- Closes a brass brush holder from above, keeps three brushes in their open pockets, and passes 12 A from each brush's lug into the holder.
- Datum: axis of the coil that the brushes touch, y toward the holder's back.
- Holder's top face: corners at (±56, 38), (±68, 55), (±68, 82) and (±40, 105) mm, hollowed in front to radius 66. M4 threads at (15, 96) and (±42.8, 87.2).
- The holder's back, at y = 105 mm, is clamped metal to metal on a flat copper bar, which also stands behind the lid's edge.
- Brushes: 36 mm wide, pointing at the axis at 0° and ±35°.
- A 3 mm copper braid rises from each brush at radius 79.5. As the brush moves, it travels up to 5 mm inward and 3 mm outward.
- The braids already stand upright, with their lugs on, when the lid is fitted. It slides on from the back, before the holder is mounted.
- Four holders in each product, 300 products a year: 1,200 lids.

The lid is a flat cover that also conducts, so it is 2 mm brass sheet, cut by laser and tinned. It follows the holder's outline. Three 4.5 mm holes let each M4 screw clamp a lug, the lid and the holder together.

As drawn, the lid's back edge is flush with the holder's back. The holes leave (4.5 − 4) / 2 = 0.25 mm of play, so the lid can stand 0.25 mm proud and keep the holder from seating on its bar. Before the lid is made, its back edge must be drawn in by 1 mm, to y = 104.

The braids decide the slots. All three slots run parallel to y and are open at the front, so the lid slides on past the standing braids in one straight move. Slots that pointed at the coil's axis would catch the two outer braids.

An outer braid travels 8 mm at 35° to its slot, which is 8 × sin 35° = 4.6 mm sideways. With its own 3 mm it needs 7.6 mm, and the slot is 12 mm wide. The closed ends leave 0.5 mm behind a braid whose brush is pushed fully back.

Over the middle brush, 12 mm of sheet remains on each side of the slot to hold it down.

The part in CadQuery (millimetres):

```python
"""Holder lid."""

import math
import cadquery as cq

CLEAR = {3: 3.4, 4: 4.5, 5: 5.5, 6: 6.6, 8: 9, 10: 11, 12: 13.5}
BOARD_Y = 108
BRUSH_BAR_T = 3
HOLDER_Y = BOARD_Y - BRUSH_BAR_T  # the holders' backs
HOLDER_BORE, HOLDER_CORNERS = 132, ((56, 38), (68, 55), (68, 82), (40, HOLDER_Y))  # its right half, from the coil's axis
HOLDER_LID_T = 2
LID_SLOT = 12
BRUSH_W = 36
BRUSH_ANGLES = (-35, 0, 35)
SHUNT_Y = 79.5
BRUSH_WEAR, BRUSH_GIVE = 5, 3  # a new brush can move so far forward and back; the track stands within 1.5 of its place
SHUNT_SCREW = (15, 96)


def turned(x, y, angle):
    """The point, turned about the coil's axis."""
    a = math.radians(angle)
    return x * math.cos(a) - y * math.sin(a), x * math.sin(a) + y * math.cos(a)


SHUNT_MIDDLES = [turned(0, SHUNT_Y - (BRUSH_WEAR - BRUSH_GIVE) / 2, angle) for angle in BRUSH_ANGLES]
LID_SCREWS = [turned(math.copysign(SHUNT_SCREW[0], angle), SHUNT_SCREW[1], angle) for angle in BRUSH_ANGLES]


def make_holder_lid():
    """The shunts rise through its slots, and move along them as the brushes wear."""
    return (
        cq.Workplane("XY")
        .polyline([*HOLDER_CORNERS, *[(-x, y) for x, y in reversed(HOLDER_CORNERS)]])
        .close()
        .extrude(HOLDER_LID_T)
        .pushPoints([(0, 0)])
        .circle(HOLDER_BORE / 2)
        .cutBlind(HOLDER_LID_T)
        .pushPoints([(x, y - BRUSH_W / 2) for x, y in SHUNT_MIDDLES])
        .slot2D(BRUSH_W + LID_SLOT, LID_SLOT, 90)
        .cutBlind(HOLDER_LID_T)
        .pushPoints(LID_SCREWS)
        .circle(CLEAR[4] / 2)
        .cutBlind(HOLDER_LID_T)
    )


result = make_holder_lid()
```
